This pinion drives a loader's sliding table, 832 kg with its load, through a rack.

Measure from the shoulder of the reducer's output shaft, outward. The shoulder is 25 mm in diameter. The shaft beyond it is 20 mm in diameter and 21 mm long, with a DIN 6885 key 6 mm wide and an M6 thread in its end. The rack is hardened, module 2, 20 degrees. It lies from -0.5 to 23.5 mm, with its pitch line 30 mm from the shaft's axis. A moving plate passes at 53 mm.

Torque is 56 N m rated and 168 N m peak, in both directions, at up to 120 rpm. Paper dust is everywhere, and the table has to stop without noticeable play. We need 60 a year.

A pitch line 30 mm from the axis at module 2 means 30 teeth. I make the face 24 mm wide, so it covers the rack to its outer edge and stands 3 mm past the shaft's end. An end washer can then clamp the pinion against the shoulder.

Peak torque puts 168 / 0.03 = 5.6 kN on the teeth. With a form factor of 0.36, bending is 5,600 / (23.5 x 2 x 0.36) = 330 MPa. That, reversing, against a hardened rack calls for case-hardened 16MnCr5. The blank is turned, the keyway broached and the teeth hobbed. After hardening the bore is ground, so that it runs true.

The teeth are 0.12 mm thinner than nominal, for running clearance. About 14 mm of steel remains between keyway and tooth root. A 0.5 mm lead-in at the shoulder end starts the bore on the shaft.

The model, in build123d:

```python
"""Table pinion."""

import math
from collections import namedtuple
from build123d import *

Z = Vector(0, 0, 1)
SIDES = (-1, 1)
ON = (Align.CENTER, Align.CENTER, Align.MIN)
LEAD = 0.5  # lead-in chamfer
Reducer = namedtuple("Reducer", "d body flange pilot circle shaft shaft_l key ratio efficiency")
TABLE_GEAR = Reducer(80, 78, 33, 60, 70, 20, 40, 6, 25, 0.94)
Gearing = namedtuple("Gearing", "module teeth width rack_h")
TABLE_TEETH = Gearing(2, 30, 24, 24)
BACKLASH = 0.12


def row(first, last, count):
    return [first + (last - first) * k / (count - 1) for k in range(count)]


def size_of(span):
    return abs(span[1] - span[0])


def outline(*points):
    """A face through corners (x, y) or (x, y, radius)."""
    edges, tips = [], []
    for before, corner, after in zip(points[-1:] + points, points, points[1:] + points):
        at = Vector(corner[:2])
        if len(corner) == 2:
            tips.append((at, at))
            continue
        u, v = ((Vector(p[:2]) - at).normalized() for p in (before, after))
        half = math.radians(u.get_angle(v)) / 2
        tips.append((at + u * (corner[2] / math.tan(half)), at + v * (corner[2] / math.tan(half))))
        edges.append(Edge.make_three_point_arc(tips[-1][0], at + (u + v).normalized() * (corner[2] / math.sin(half) - corner[2]), tips[-1][1]))
    edges += [Edge.make_line(a[1], b[0]) for a, b in zip(tips, tips[1:] + tips) if (a[1] - b[0]).length > 1e-6]
    face = Face(Wire.combine(edges)[0])
    return face if face.normal_at().Z > 0 else -face


def slab(xs, ys, zs, mode=Mode.ADD):
    with Locations((min(xs), min(ys), min(zs))):
        Box(size_of(xs), size_of(ys), size_of(zs), align=Align.MIN, mode=mode)


def rod(d, z0, z1, at=Location(), mode=Mode.ADD):
    with Locations(at * Pos(0, 0, min(z0, z1))):
        Cylinder(d / 2, abs(z1 - z0), align=ON, mode=mode)


def half_section(*points):
    """What a turned piece is revolved from: corners as (diameter, z)."""
    return Plane.XZ * outline(*[(d / 2, z) for d, z in points])


def involute_wheel(gearing):
    """A 20 degree spur wheel with a tooth on +x."""
    m, count = gearing.module, gearing.teeth
    pitch, pressure = m * count / 2, math.radians(20)
    base, root, tip = pitch * math.cos(pressure), pitch - 1.25 * m, pitch + m
    involute = lambda angle: math.tan(angle) - angle
    half = lambda r: (math.pi * m / 2 - BACKLASH) / (2 * pitch) + involute(pressure) - involute(math.acos(min(base / r, 1)))
    point = lambda r, angle: Vector(r * math.cos(angle), r * math.sin(angle))
    radii, edges = row(base, tip, 6), []
    for k in range(count):
        at, gap = 2 * math.pi * k / count, math.pi / count
        for side in SIDES:
            edges.append(Edge.make_line(point(root, at + side * half(root)), point(base, at + side * half(base))))
            edges.append(Edge.make_spline([point(r, at + side * half(r)) for r in radii]))
        edges.append(Edge.make_three_point_arc(point(tip, at - half(tip)), point(tip, at), point(tip, at + half(tip))))
        edges.append(Edge.make_three_point_arc(point(root, at + half(root)), point(root, at + gap), point(root, at + 2 * gap - half(root))))
    return Face(Wire.combine(edges)[0])


def keyway_depth(shaft, key):
    """From the axis to the floor of a DIN 6885 keyway in a hub."""
    return shaft / 2 + key / 2 - 0.2


def keyed_bore(shaft, key, z0, z1):
    rod(shaft, z0, z1, mode=Mode.SUBTRACT)
    slab((0, keyway_depth(shaft, key)), (-key / 2, key / 2), (z0, z1), Mode.SUBTRACT)


def bore_lead_in(shaft, z):
    revolve(half_section((0, z), (shaft + 2 * LEAD, z), (shaft, z + LEAD), (0, z + LEAD)), Axis.Z, mode=Mode.SUBTRACT)


with BuildPart() as part:
    extrude(involute_wheel(TABLE_TEETH), TABLE_TEETH.width, dir=Z)
    keyed_bore(TABLE_GEAR.shaft, TABLE_GEAR.key, 0, TABLE_TEETH.width)
    bore_lead_in(TABLE_GEAR.shaft, 0)

result = part.part
```
